- A sleeve on a vertical spindle. It keeps two ball bearings apart while a locknut clamps their inner rings, and a friction pad brakes on it.
- Bearings 6004 (20 x 42 x 12 mm). Taking the lower bearing's top face as zero, the upper bearing's bottom face lies at 77 mm. Inner rings are 27 mm across outside.
- Spindle: 20.01 mm for the first and last 3 mm of that length, 19.5 mm between.
- Housing bore around it: 33 mm.
- Brake pad: about 8 mm across, pressed radially with 117 N at height 36 mm, friction about 0.3. The drag must reach 0.45 N m.
- It turns a quarter at a time, up to 55 times a minute.
- Needed: 30 a year.

Two things set the outside diameter. For 0.45 N m the pad needs a radius of 0.45 / (0.3 × 117) = 12.8 mm, so at least 25.6 mm across. Above 27 mm the sleeve would reach past the inner ring. It is 27 mm, which gives 0.47 N m and leaves 3 mm to the housing all round.

The bore is 20.1 mm. It slides over the 20.01 mm ends of the spindle, which centre it, and stays clear between them.

The length is 77 mm. Both ends are faced, because a crooked end would tilt the clamped rings. The 0.5 mm outer and 0.3 mm inner chamfers keep burrs off the bearing faces.

It is turned and drilled from C45 bar, which stands the clamping and gives the pad a plain steel track.

CAD program (CadQuery, mm):

```python
"""Bearing spacer."""

import cadquery as cq

LEAD_IN = 0.5

FLANGE_T = 10
FLANGE_RECESS = 3
HOUSING_Z = (FLANGE_T - FLANGE_RECESS, 108)
BEARING_D = 20
BEARING_W = 12
RING_D = 27
BEARING_Z = (HOUSING_Z[0], HOUSING_Z[1] - BEARING_W)

SEAT_Z = (BEARING_Z[0] + BEARING_W, BEARING_Z[1])
SPACER_L, SPACER_BORE = SEAT_Z[1] - SEAT_Z[0], BEARING_D + 0.1

spacer = (
    cq.Workplane("XY")
    .circle(RING_D / 2)
    .extrude(SPACER_L)
    .edges("%CIRCLE")
    .chamfer(LEAD_IN)
    .faces(">Z")
    .workplane(origin=(0, 0, SPACER_L))
    .hole(SPACER_BORE)
    .edges("%CIRCLE")
    .edges(cq.selectors.RadiusNthSelector(0))
    .chamfer(0.3)
)

result = spacer
```
